Linear carriages are shipped without their steel rail. Something must take its place until fitting, when the steel rail is butted against it and pushes it out.

Measured from the channel's centre line, at mid-height of the ball rows (mm):
- Four rows of 4 mm balls, centres 9.5 to each side and 3 above and below, along a body 50 long. They must stay seated in the body's grooves, pressed outward along 45° lines.
- Retainers: one reaches down to 3.2 above; two strips stand at 6.85 to each side and reach up to 2.85 below.
- Rubber lips at both ends, outer edges 73.4 apart. Opposite each row they reach to 2.25 from the row's centre line. They should stop the part rolling out in transit, but let a hand push it through.
- It may leave at either end and is thrown away or kept for service.
- 100,000 a year, at the lowest cost.

It is used once or twice and carries only balls, so cheap, springy polypropylene is enough.

The section is 18 wide and 4.4 high, with four 45° flanks. Each flank lies 1.97 from its row's centre line, so it presses the balls by 0.03 and keeps them seated. The height clears the retainers above and below.

A 1 mm slit from each end leaves two bars joined by a bridge 16 long. The bars can spring together as they pass the balls and lips.

At 72.4 long, it stays inside the lips' outer edges. The last 5 mm taper by 1.1 a side to lead in. If the part drifts, the rubber catches this taper before the full section leaves the balls; a push by hand overcomes it.

Eight pockets from below save material and leave 1.6 walls above and between them. Outside them, behind the flanks, the bars are up to 3.3 thick at half height. They cool last there and can sink, and the flanks press by only 0.03: measure the flanks on the first mouldings and correct the mould until they press. The mould parts at half height, between the flanks.

CAD program (CadQuery, mm):

```python
"""Transport rail. Two bars on a bridge. Their flanks keep the four rows seated; their tapered noses lead in, and the seals' lips stop them rolling out."""

from math import sqrt
import cadquery as cq

DRAFT, EASE, POCKET_R, FLOOR_R = 0.6, 0.05, 0.7, 0.4  # of moulded walls, short walls and cored pockets
BALL = 4
ROW_Y = 9.5
ROW_RISE = 3
STRIP_LENGTH, STRIP_HIGH, SLIT, SLIT_EDGE = 72.4, 4.4, 1, 0.5
STRIP_WIDTH, STRIP_GRIP, STRIP_NOSE, STRIP_TAPER = 18, 0.03, 1.1, 5
STRIP_BRIDGE, STRIP_WALL, STRIP_POCKET, STRIP_POCKETS = 16, 1.6, (16, 3.6), 4
DIAGONAL = sqrt(0.5)


def mirrored(half):
    return half + [(-y, z) for y, z in reversed(half)]


def strip_hollows():
    """Cored pockets in the underside, and the groove under the bridge."""
    long, across = STRIP_POCKET
    outline = (
        cq.Sketch()
        .rarray(long + STRIP_WALL, SLIT + 2 * STRIP_WALL + across, STRIP_POCKETS, 2)
        .rect(long, across)
        .reset()
        .vertices()
        .fillet(POCKET_R)
        .reset()
        .rect(STRIP_BRIDGE + 2 * SLIT, SLIT + 2 * EASE)
    )
    return (
        cq.Workplane("XY", origin=(0, 0, -STRIP_HIGH / 2))
        .placeSketch(outline)
        .extrude(STRIP_HIGH - STRIP_WALL, taper=DRAFT)
        .faces(">Z")
        .edges()
        .fillet(FLOOR_R)
    )


flank, hollows = ROW_Y + ROW_RISE - (BALL - 2 * STRIP_GRIP) * DIAGONAL, strip_hollows()
high, side, slit, end = STRIP_HIGH / 2, STRIP_WIDTH / 2, SLIT / 2, STRIP_LENGTH / 2

sections = []
for x, less in [(-end, STRIP_NOSE), (STRIP_TAPER - end, 0), (end - STRIP_TAPER, 0), (end, STRIP_NOSE)]:
    profile = mirrored([(flank - high - less, -high), (side - less, side - flank),
                        (side - less, flank - side), (flank - high - less, high)])
    sections.append(cq.Workplane("YZ", origin=(x, 0, 0)).polyline(profile).close().val())
strip = cq.Workplane(obj=cq.Solid.makeLoft(sections, True))

slits = (
    cq.Workplane("YZ", origin=(STRIP_BRIDGE / 2, 0, 0))
    .polyline(mirrored([(slit + SLIT_EDGE, -high), (slit + EASE, SLIT_EDGE - high), (slit, 0), (slit + EASE, high)]))
    .close()
    .extrude(end - STRIP_BRIDGE / 2)
    .mirror("YZ", union=True)
)

result = strip.cut(slits).cut(hollows)
```
